- Two of these hold a small bridge parallel to the main plate of a dial indicator's movement; the bridge carries the rear bearing of the long hand's shaft.
- Datum: the plate's rear face. The brass plate is 2 mm thick with a 2.5 mm hole.
- The bridge is 1 mm thick, also with a 2.5 mm hole. Its near face must stand 3.7 mm from the datum, and it comes off for service with an M1.6 x 3 screw.
- The bridge's hole sets where the shaft stands, so play there should stay below 0.05 mm.
- Gear wheels turn alongside; their teeth pass 1.97 mm from the axis.
- When the hand is pushed on, up to 20 N pulls each one away from the plate.
- Indoors, lightly oiled. 100,000 a year.

A plain turned post does it, in free-cutting brass C360, since the steps, the hole and the thread all come off one lathe in a single pass.

The body is 3.5 mm across and 3.7 mm long between its shoulders, which set the bridge's height. It leaves 0.22 mm to the nearest wheel.

One end is pressed for good into the plate: 2.525 mm across, 1.9 mm long, with a small lead. At 50 MPa and friction of 0.1, its 1.7 mm of full diameter holds 67 N against the 20 N.

The other end must let go of the bridge, so it is 2.47 mm, with 0.03 mm of play. It is 0.9 mm long, 0.1 mm less than the bridge is thick, so the screw head clamps the bridge and not the post. The M1.6 thread is 3.6 mm deep, more than the 3 mm screw can use.

The model, in OpenSCAD:

```openscad
// Short pillar.

$fn = 96;

TIGHT = 0.025;
PLAY = 0.03;
CASE_FRONT = 8.4;
PLATE_T = 2;
BRIDGE_T = 1;
CENTRE_BRIDGE_Z = 4.7;
PILLAR_D = 3.5;
SPIGOT_D = 2.5;
SPIGOT_SHORT = 0.1;
PILLAR_TAPPED = 3.6;
BRIDGE_SCREW_D = 1.6;
BRIDGE_SCREW_PITCH = 0.35;

eps = 0.01;

function pillar_top(length) = length + BRIDGE_T - SPIGOT_SHORT;

// From the end that is pressed into the plate, whose face is z = 0, to the end that locates the bridge.
function pillar_profile(length) =
    let (
        tight = (SPIGOT_D + TIGHT) / 2,
        slip = (SPIGOT_D - PLAY) / 2,
        end = SPIGOT_SHORT - PLATE_T,
        top = pillar_top(length)
    )
    [
        [0, end], [tight - 0.1, end], [tight, end + 0.2], [tight, 0],
        [PILLAR_D / 2, 0], [PILLAR_D / 2, length],
        [slip, length], [slip, top], [0, top]
    ];

// A round piece from its [radius, z] outline.
module turned(profile) {
    rotate_extrude() polygon(profile);
}

// A flat-bottomed hole, down from z = 0.
module hole(d, depth) {
    translate([0, 0, -depth]) cylinder(d = d, h = depth + eps);
}

module short_pillar() {
    length = CASE_FRONT - CENTRE_BRIDGE_Z;

    difference() {
        turned(pillar_profile(length));
        translate([0, 0, pillar_top(length)]) {
            hole(BRIDGE_SCREW_D, PILLAR_TAPPED);
            hole(BRIDGE_SCREW_D - BRIDGE_SCREW_PITCH, PILLAR_TAPPED + 1);
        }
    }
}

short_pillar();
```
